Please design the outer ring of a truck wheel bearing. It is pressed into a turning hub: bore 150 P7, ending at a shoulder that is 130 mm inside with a 2.5 mm fillet. Take the shoulder face as datum.

Sixteen hardened tapered rollers run inside the ring. Their outer sides lie on a cone at 12.95° to the axis, 125.24 mm across at the datum and opening away from it. They reach from 3.5 to 27.9 mm. Each has a mean diameter of 20.6 mm and a crowned flank with 13 mm straight in the middle. The rollers must lift out freely at the wide end.

Worst loads: 68 kN on any one roller, square to the raceway; 130 kN thrust toward the shoulder. Keep contact pressure under 4 GPa. It runs in grease at up to 120 °C. Every gram is unsprung. We need 100,000 a year.

Contact pressure chooses the steel. With 68 kN on 13 mm of straight flank, the hollow raceway sees about 3.95 GPa, only just under your 4 GPa, so I use 100Cr6 hardened through to 60 HRC.

The raceway is one plain cone at 12.95°, with no rib, so the rollers lift out. It can be straight because the rollers carry the crown. It runs to 28.8 mm, just past the rollers, then opens to 142.4 mm at the front face. The ring stops at 30 mm, since more width would only add mass. The wall is 11.7 mm just past the back corner and 5.8 mm where the raceway ends. The front face keeps 3 mm of flat, so there is no knife edge to crack in the quench.

A 3 mm back corner clears the hub's fillet. The inner back edge has a 0.8 mm chamfer.

At this volume a hot-forged ring saves turning. It is turned in two chuckings, hardened in oil, then ground on the faces, outside and raceway.

CAD program (OpenSCAD, mm):

```openscad
// Cup.

$fn = 96;

OUTSIDE = 150; // ISO 355 size 30314: pressed into a hub bore of 150 P7
CUP_WIDTH = 30;
CUP_ANGLE = 12.95; // raceway to the axis, ISO 355
CUP_RACE_D = 125.24; // at the back face, ISO 355
CUP_MOUTH_D = 142.4; // inner edge of the thin front face
CUP_MOUTH_DEPTH = 1.2;
CUP_BACK_R = 3; // clears the fillet of the hub's shoulder
CUP_FRONT_R = 0.8;
CHAMFER = 0.8; // inner edge of the back face
APEX_Z = -CUP_RACE_D / 2 / tan(CUP_ANGLE);

// Unit step in the half section (radius, height), leaning outward from the axis.
function heading(angle) = [sin(angle), cos(angle)];

function at_height(point, angle, height) =
    point + heading(angle) * ((height - point[1]) / cos(angle));

// Quarter circle, counterclockwise from the angle start.
function quarter(centre, r, start) =
    [for (i = [0 : $fn / 4]) centre + r * [cos(start + i * 360 / $fn), sin(start + i * 360 / $fn)]];

APEX = [0, APEX_Z];
CUP_RACE = [for (z = [0, CUP_WIDTH - CUP_MOUTH_DEPTH]) at_height(APEX, CUP_ANGLE, z)];

back = [OUTSIDE / 2, 0];
front = [OUTSIDE / 2, CUP_WIDTH];

module cup() {
    rotate_extrude($fn = 360)
        polygon(concat(
            [
                CUP_RACE[0] + heading(CUP_ANGLE) * CHAMFER,
                CUP_RACE[0] + [CHAMFER, 0]
            ],
            quarter(back + [-CUP_BACK_R, CUP_BACK_R], CUP_BACK_R, 270),
            quarter(front - [CUP_FRONT_R, CUP_FRONT_R], CUP_FRONT_R, 0),
            [
                [CUP_MOUTH_D / 2, CUP_WIDTH],
                CUP_RACE[1]
            ]
        ));
}

cup();
```
